- Job: end block of a small bridge. It joins a base to two slide bars and holds the thrust bearing of a lead screw.
- Datum: the screw's axis, and the block's inner face.
- Base: groove 14.1 mm wide, floor 40 mm below the axis. M5 screws come up at x = 0 and ±38; 4 mm dowels at x = ±24 stand 6 mm out of the floor.
- Slide bars: 12 mm wide at x = ±39, tops 30 mm above the axis. Their ends are 10 mm high and held by M4 screws from above.
- Bearing housing: 53.94 mm across, its back 2 mm inside the inner face, M4 screws at x = ±21.5. The bearing, 32 mm outside, stands 5.9 mm out of its back and must be clamped by its outer ring. A nut, 21 mm over its corners, turns behind it.
- Load: 31 N of thrust, 19 N of weight.
- One a year.

Loads are light, so accuracy decides. The block is milled from aluminium 6061-T6, 90 x 70 x 14 mm, and anodised. It fits the base groove, and its sides are flush with the slide bars.

The bearing side is a series of steps:

- A 54 mm recess centres the housing. It is 2.3 mm deep, so the housing stands 0.3 mm off its floor and the screws press on the bearing instead.
- A 33 mm bore, 7.9 mm deep, clears the bearing's outside, which the housing alone locates.
- A 27 mm hole goes through. The step left round it backs the outer ring and lets the nut turn freely.

On top, two notches 10 mm deep take the bar ends, with M4 threads below. Underneath are three M5 threads, 13 mm deep, and two reamed dowel holes that set the block square on the base.

The model, in CadQuery:

```python
"""Far block. The housing clamps the thrust bearing against the step in its eye."""

import cadquery as cq

SIDES = (-1, 1)
PITCH = {3: 0.5, 4: 0.7, 5: 0.8, 6: 1, 8: 1.25, 10: 1.5}
TAP_DRILL = {3: 2.5, 4: 3.3, 5: 4.2, 6: 5, 8: 6.8, 10: 8.5}
REAM_STOCK, REAM_ROOM = 0.2, 1.5  # the drill is smaller than the reamer, and goes deeper in a blind hole
DOWEL_D = 4
TOP = 900  # height of the frame
BRIDGE_W, BRIDGE_TOP = 90, TOP + 80
BASE_T = 9
BASE_GROOVE = 1
BASE_GAP = 2
BASE_Z = TOP + BASE_GAP
BLOCK_T, BLOCK_IN = 14, 202
BLOCK_Z = BASE_Z + BASE_T - BASE_GROOVE
KEEPER_SCREW_X, BLOCK_THREAD = (-38, 38), 13
BLOCK_SCREW_X = (0, *KEEPER_SCREW_X)
BLOCK_DOWEL_X = (-24, 24)
BLOCK_DOWEL_ROOM = 7
TOP_BAR_W = 12
LAP = 10
LAP_THREAD = 8.5
TOP_BAR_X = (BRIDGE_W - TOP_BAR_W) / 2
SCREW_Z = TOP + 50
BIG_BEARING = (12, 32, 10)  # 6201, at the screw's other end: the housing's seat is as deep as this bearing is wide
THRUST_BEARING = (12, 32, 15.9)  # 3201, two rows in angular contact: the far one, with both rings clamped
HOUSING_D = 54
HOUSING_SCREW_X = 21.5
FAR_RECESS = 2  # the housing's back lies this deep in the inner face, so that its screw heads clear the travelling nut of the lead screw
FAR_SEAT = BLOCK_IN + FAR_RECESS
BLOCK_EYE = 27
FLOAT_D = 33
NIP = 0.3
THRUST_Y = FAR_SEAT - BIG_BEARING[2]
THRUST_DEPTH = THRUST_Y + THRUST_BEARING[2] - BLOCK_IN


def tapped(body, places, m, depth):
    """A blind thread; the drill goes three pitches deeper."""
    body = body.pushPoints(places).hole(m, depth)
    return body.pushPoints(places).hole(TAP_DRILL[m], depth + 3 * PITCH[m])


def reamed(body, places, d, depth):
    """A blind dowel hole."""
    body = body.pushPoints(places).cskHole(d, d + 2 * 0.3, 90, depth)
    return body.pushPoints(places).hole(d - REAM_STOCK, depth + REAM_ROOM)


BLOCK_SPAN = (BLOCK_Z - SCREW_Z, BRIDGE_TOP - SCREW_Z)


def end_block():
    """Origin: on the screw's axis, halfway through the thickness. The inner face, at y = -7, takes the housing."""
    low, high = BLOCK_SPAN
    bars = [(s * TOP_BAR_X, 0) for s in SIDES]
    lap = cq.Workplane("XY", origin=(0, 0, high - LAP))

    end = (
        cq.Workplane("XY", origin=(0, 0, low))
        .box(BRIDGE_W, BLOCK_T, high - low, centered=(True, True, False))
        .cut(lap.pushPoints(bars).box(TOP_BAR_W, BLOCK_T, LAP, centered=(True, True, False)))
    )
    end = tapped(end.copyWorkplane(lap), bars, 4, LAP_THREAD)

    end = end.faces("<Z").workplane(origin=(0, 0, 0))
    end = tapped(end, [(x, 0) for x in BLOCK_SCREW_X], 5, BLOCK_THREAD)
    end = reamed(end, [(x, 0) for x in BLOCK_DOWEL_X], DOWEL_D, BLOCK_DOWEL_ROOM)

    return (
        end.faces("<Y").workplane(origin=(0, 0, 0))
        .pushPoints([(s * HOUSING_SCREW_X, 0) for s in SIDES])
        .hole(4)
    )


result = (
    end_block()
    .faces("<Y").workplane(origin=(0, 0, 0))
    .hole(HOUSING_D, FAR_RECESS + NIP)
    .pushPoints([(0, 0)]).hole(FLOAT_D, THRUST_DEPTH)
    .pushPoints([(0, 0)]).hole(BLOCK_EYE)
)
```
